A finger presses this rocking key to switch on a motor breaker. Sizes in mm from its pivot axis.
- Bearings: two notches, 2.6 wide and 1.2 deep, beside an opening 10.9 wide; 13.8 across both.
- The cover's opening, 1.3 to 4 above the axis, runs from 19 in front to 2.2 behind. No gap may open there as the key moves.
- It turns a crank of radius 5.5, whose shaft lies 3 in front and 13 below. The crank's 2 mm pin moves from 7 to 0.6 in front, then meets a stop. The pin comes from one side and ends 3.8 short of the opening's middle.
- A return spring, bore 3.2, pushes up with 4 to 6 N at axis level, 6 in front, 1 beyond the middle.
- Height above the axis: 14 at most.
- It must bear 50 N against the stop.
- 500,000 a year.

The key has to turn a push from above into a sideways stroke far below, and keep its opening shut meanwhile. I mould it in glass-filled PA6, with trunnions, leg and spring seat in one piece.

The front is an arc of 18.7 mm radius about the pivot, so the gap to the cover's lower edge stays below 0.4 mm through the whole 21° swing. The arc runs 48° up from the pivot. Pressed in, its tip still stands 8.4 mm above the axis, clear of the cover.

A forked leg continues one side wall down to the pin. With the key pressed, 50 N at the tip, 16.7 mm in front, makes 835 N mm. The leg's root is 1.4 x 6.8 mm: 835 / 10.8 = 77 MPa, against about 100 MPa for moist material. The prong that drives the pin is about 3 mm wide; the other only brings it back and is about 1 mm.

The body is hollow, with 1.4 mm side walls. A cross web and peg seat the spring.

CAD program (CadQuery, mm):

```python
"""Start key. The solid's y and z run from the pivot axis, to the back and up.
x = 0 is the breaker's middle, 13.5 from the key's own; the crank's pin comes from that side.
nose_z, rotor_at, key_at and key_spring_at are places in the breaker, not from the pivot axis."""

from math import cos, radians, sin
import cadquery as cq

sides = (-1, 1)
draft = 0.55
nose_z = 63
corner_r = 0.5
rotor_at = (15.5, 50)
dowel_d = 2
key_spring_at = (14.5, 12.5)
key_at, trunnion_d, key_wall = (18.5, nose_z), 2.4, 1.4
start_x = (8.3, 18.7)
start_r = 18.7
tip_angle, back_h, reach = 48, 7, 19.7


def polar(centre, r, angle):
    return centre[0] + r * cos(radians(angle)), centre[1] + r * sin(radians(angle))


start_crank = (5.5, 223)
start_pin = polar(rotor_at, *start_crank)
slot_y = start_pin[0] - key_at[0]
width = start_x[1] - start_x[0]
mid_x = sum(start_x) / 2


def key_profile(r, tip_angle, back_h):
    """The key's side profile about its trunnions, extruded over the key's width."""
    return (
        cq.Workplane("YZ", origin=(start_x[0], 0, 0))
        .moveTo(-r, 0)
        .lineTo(2, 0)
        .lineTo(2, back_h)
        .lineTo(*polar((0, 0), r, 180 - tip_angle))
        .threePointArc(polar((0, 0), r, 180 - tip_angle / 2), (-r, 0))
        .close()
        .extrude(width)
    )


hollow_y = (key_wall - start_r, 1.8 - key_wall)
hollow = (
    cq.Workplane("XY", origin=(mid_x, sum(hollow_y) / 2, 0))
    .placeSketch(
        cq.Sketch()
        .rect(width - 2 * key_wall, hollow_y[1] - hollow_y[0])
        .vertices()
        .fillet(corner_r)
    )
    .extrude(start_r, taper=draft)
    .intersect(key_profile(start_r - key_wall, tip_angle - 5, back_h - key_wall - 0.4))
)

body_y = (-start_r - 1, 1.8)
start = (
    cq.Workplane("XY", origin=(mid_x, sum(body_y) / 2, 0))
    .rect(width, body_y[1] - body_y[0])
    .extrude(start_r, taper=draft)
    .intersect(key_profile(start_r, tip_angle, back_h))
    .faces(">Z")
    .edges()
    .fillet(0.6)
    .cut(hollow)
)

# trunnions
for wall, s in zip(start_x, sides):
    start = start.union(
        cq.Workplane("YZ", origin=(wall - s * 1.2, 0, 0)).circle(trunnion_d / 2).extrude(s * 2.7)
    )

# forked leg, drawn upwards and mirrored down
leg = (
    cq.Workplane("XY", origin=(start_x[0] + key_wall / 2, slot_y - 1, 0))
    .rect(key_wall, 6.8)
    .extrude(reach, taper=draft)
    .mirror("XY")
)
slot = (
    cq.Workplane("XY", origin=(start_x[0], slot_y, -reach))
    .rect(4, dowel_d + 0.25)
    .extrude(4.2, taper=draft)
)
lead_in = (
    cq.Workplane("YZ", origin=(start_x[0] - 2, slot_y, -reach))
    .polyline([
        (dowel_d / 2 + 0.5, 0),
        (dowel_d / 2, 0.7),
        (-dowel_d / 2, 0.7),
        (-dowel_d / 2 - 0.5, 0),
    ])
    .close()
    .extrude(4)
)
start = start.union(leg).cut(slot).cut(lead_in)

# spring seat, drawn upwards and mirrored down
seat = (key_spring_at[0], key_spring_at[1] - key_at[0])
rib = (
    cq.Workplane("XY", origin=(mid_x, seat[1], -10))
    .rect(width - 2, 1.2)
    .extrude(10, taper=draft)
    .mirror("XY")
)
stem = cq.Workplane("XY", origin=(*seat, -10)).circle(2.9 / 2).extrude(11, taper=draft).mirror("XY")
tip = cq.Workplane("XY", origin=(*seat, 1)).circle(2.6 / 2).extrude(1.6, taper=25).mirror("XY")

result = start.union(rib).union(stem).union(tip)
```
